A grinding machine's tank holds 300 l of neat oil. Dirty oil drains in on one side, a pump lifts it to a centrifuge, and clean oil falls back on the other side, where a second pump takes it. Design the partition.

- The welded tank, of 3 mm sheet, is 779 mm wide and 1,234 mm long inside, with a flat floor.
- Across the width, from the drain's side: a strainer basket and the first pump's suction pipe reach to 281 mm, and the centrifuge's spout spans 361 to 481 mm.
- The drain pipe's underside is 339 mm above the floor and must stay free.
- The centrifuge delivers 100 l/min. When the second pump rests, all of it must spill back to the dirty side.
- Either side may be emptied while the other is full; each has its own drain plug.
- 60 tanks a year.

A plain rectangle does all of this: 1,234 x 327 mm, cut by laser from 3 mm DC01 like the tank, and welded in.

It stands 342 mm from the drain's side. There it clears basket and pipe by 61 mm, and the spout still pours on the clean side, 16 mm beyond the plate.

The top edge is the overflow. At 327 mm it lies 12 mm below the drain pipe. The clean side then holds 0.434 × 1.234 × 0.327 m = 175 l, and the other 125 l stand 296 mm high on the dirty side, so with the first pump running only clean oil spills over. As the whole length spills, 100 l/min needs a depth of only about 8 mm.

With one side empty, the oil bends the plate at the floor: 870 × 9.81 × 0.327³ / 6 = 50 N m per metre, or 33 MPa in 3 mm. It needs no ribs. It has no holes either, since each side drains by itself.

CAD program (CadQuery, mm):

```python
"""Tank baffle, in the machine's coordinates.

The tank's inner wall on the drain's side lies at x = 2053, the upper face of its floor at z = 43.
"""

import cadquery as cq

PLATE = 3
TANK_Y = (-125, 1115)
TANK_Z = (40, 497)
BAFFLE_X = 2395
BAFFLE_TOP = 370

width = TANK_Y[1] - TANK_Y[0] - 2 * PLATE
height = BAFFLE_TOP - TANK_Z[0] - PLATE

result = (
    cq.Workplane("XY", origin=(BAFFLE_X, TANK_Y[0] + PLATE, TANK_Z[0] + PLATE))
    .box(PLATE, width, height, centered=False)
)
```
